The last small gear in the swing drive of a robot arm, between a bought gearbox and a large ring gear.
- Ring gear: 114 teeth, module 1, 20° pressure angle, 66.5 mm from this part's axis. Its teeth run from 0.5 to 14 mm above the end of the gearbox shaft, and it is lowered into mesh from above.
- Reduction in this mesh: 6:1.
- Gearbox shaft: hollow, 12 H7, 38.5 mm deep, with a keyway 4 mm wide and 1.8 mm deep. An M5 screw can be reached from below, through the web that closes the bore.
- Free height above the shaft's end: 12.5 mm.
- Torque 4 N m rated, 4.7 N m peak, reversing. Looseness on the shaft would show at the tool.
- It must go in without pressing through the gearbox's bearings.
- Greased for life; 300 a year.

A 6:1 mesh with 114 teeth needs 19. The tooth force is 4.7 / 0.0095 = 495 N. Over 11.5 mm of shared width that bends the teeth at about 140 MPa, which hardened 16MnCr5 carries easily. The blank is turned, the teeth are hobbed and case-hardened, and the shank is ground.

Gear and shank are one piece, since a bore would leave little metal under the teeth. The 12 x 38 mm shank slides in cold on a 4 x 4 x 20 key. Peak torque presses the key's side at 783 N / (1.5 x 16) = 33 MPa.

A key alone has play. An M5 thread in the shank's end lets the screw draw the gear's shoulder hard against the shaft, so friction holds it through reversals. Below the shoulder the shank is relieved to 11.4 mm for 3 mm. The upper tooth ends are chamfered 0.8 mm, because the ring gear comes down over them.

The part in build123d (millimetres):

```python
"""Pinion."""

import math
from build123d import *

PITCH = {2.5: 0.45, 3: 0.5, 4: 0.7, 5: 0.8, 6: 1}
LEAD_IN = 0.5
LOCATE = 0.01
THREAD = {"clamp": 8.2, "index": 7, "case": 11.5, "panel": 7.5, "gear": 7, "table": 13, "upright": 14.5, "reducer": 15, "stop": 11.5,
          "motor": 7.5, "clip": 7, "buffer": 8.5, "block": 13.5, "post": 14.5, "edge": 5.8, "tap": 5, "standoff": 9.5, "pinion": 11.5, "dog": 7.5}


def polar(r, angle):
    return r * math.cos(math.radians(angle)), r * math.sin(math.radians(angle))


CENTRE = [(0, 0)]
MODULE = 1
PINION_TEETH = 19
BACKLASH = 0.02
TOOTH_LEAD = 0.8
PINION_W = 12
SHANK_D = 12
SHANK_L = 38
SHANK_RELIEF_D = 11.4
SHANK_RELIEF_L = 3
KEY_W = 4
KEY_L = 20
KEY_AT = -16
KEYWAY_DEEP = 2.5


def above(z):
    return Plane.XY.offset(z)


def below(z):
    """An underside at z; spots on it keep their x and y."""
    return Plane(origin=(0, 0, z), z_dir=(0, 0, -1), x_dir=(1, 0, 0))


def places(face, spots):
    """Spots are (x, y) on an upper or lower face, or (x, y, z) for the side that `face` looks to."""
    if isinstance(face, Plane):
        return [Location(Plane(origin=(x, y, face.origin.Z), z_dir=face.z_dir)) for x, y in spots]
    return [Location(Plane(origin=spot, z_dir=face)) for spot in spots]


DOWNWARD = (Align.CENTER, Align.CENTER, Align.MAX)


def drilled(face, spots, d, depth):
    with Locations(*places(face, spots)):
        Cylinder(d / 2, depth, align=DOWNWARD, mode=Mode.SUBTRACT)


def tap_drill(m):
    return round((m - PITCH[m]) * 20) / 20


def tap_room(m):
    return 2 * PITCH[m]


def tapped(face, spots, m, depth, drill=None):
    drilled(face, spots, m, depth)
    drilled(face, spots, tap_drill(m), drill or depth + tap_room(m))


def turned(*profile, mode=Mode.ADD):
    """Revolves (r, z) corners about z."""
    revolve(Plane.XZ * Face(Wire.make_polygon(profile)), axis=Axis.Z, mode=mode)


def ring(inner_d, outer_d, z0, z1, mode=Mode.ADD):
    turned((inner_d / 2, z0), (outer_d / 2, z0), (outer_d / 2, z1), (inner_d / 2, z1), mode=mode)


def slab(outline, z0, z1, mode=Mode.ADD, taper=0):
    extrude(above(z0) * outline, amount=z1 - z0, dir=(0, 0, 1), taper=taper, mode=mode)


def gear_outline(teeth):
    """Involute teeth of 20 degrees, the first on +x."""
    pitch_r = MODULE * teeth / 2
    base_r, root_r, tip_r = pitch_r * math.cos(math.radians(20)), pitch_r - 1.25 * MODULE, pitch_r + MODULE
    involute = lambda r: math.degrees(math.tan(a := math.acos(base_r / r)) - a)
    half = lambda r: math.degrees((math.pi * MODULE / 2 - BACKLASH) / 2 / pitch_r) + involute(pitch_r) - involute(max(r, base_r))
    foot_r, edges = max(base_r, root_r), []
    for k in range(teeth):
        at = lambda r, side, k=k: polar(r, 360 * k / teeth + side * half(r))
        for side in (-1, 1):
            edges.append(Edge.make_three_point_arc(at(foot_r, side), at((foot_r + tip_r) / 2, side), at(tip_r, side)))
            if foot_r > root_r:
                edges.append(Edge.make_line(at(root_r, side), at(foot_r, side)))
        edges += [Edge.make_line(at(tip_r, -1), at(tip_r, 1)), Edge.make_line(at(root_r, 1), at(root_r, -1, k + 1))]
    return Face(Wire(edges))


def tooth_lead(teeth, z, way):
    """The chamfer on the ends of the teeth that enter the mesh first; `way` leads from that face into the gear."""
    tip = MODULE * (teeth + 2) / 2
    turned((tip - TOOTH_LEAD, z), (tip + 1, z), (tip + 1, z + way * (TOOTH_LEAD + 1)), mode=Mode.SUBTRACT)


def pinion_keyway():
    with BuildSketch(Plane.YZ.offset(SHANK_D / 2)) as keyway:
        with Locations((0, KEY_AT)):
            SlotOverall(KEY_L, KEY_W, rotation=90)
    return keyway.sketch


r = (SHANK_D - LOCATE) / 2
with BuildPart() as pinion:
    slab(gear_outline(PINION_TEETH), 0, PINION_W)
    tooth_lead(PINION_TEETH, PINION_W, -1)
    turned((0, -SHANK_L), (r - LEAD_IN, -SHANK_L), (r, LEAD_IN - SHANK_L), (r, 0), (0, 0))
    ring(SHANK_RELIEF_D, SHANK_D + 1, -SHANK_RELIEF_L, 0, mode=Mode.SUBTRACT)
    extrude(pinion_keyway(), amount=-KEYWAY_DEEP, mode=Mode.SUBTRACT)
    tapped(below(-SHANK_L), CENTRE, 5, THREAD["pinion"])

result = pinion.part
```
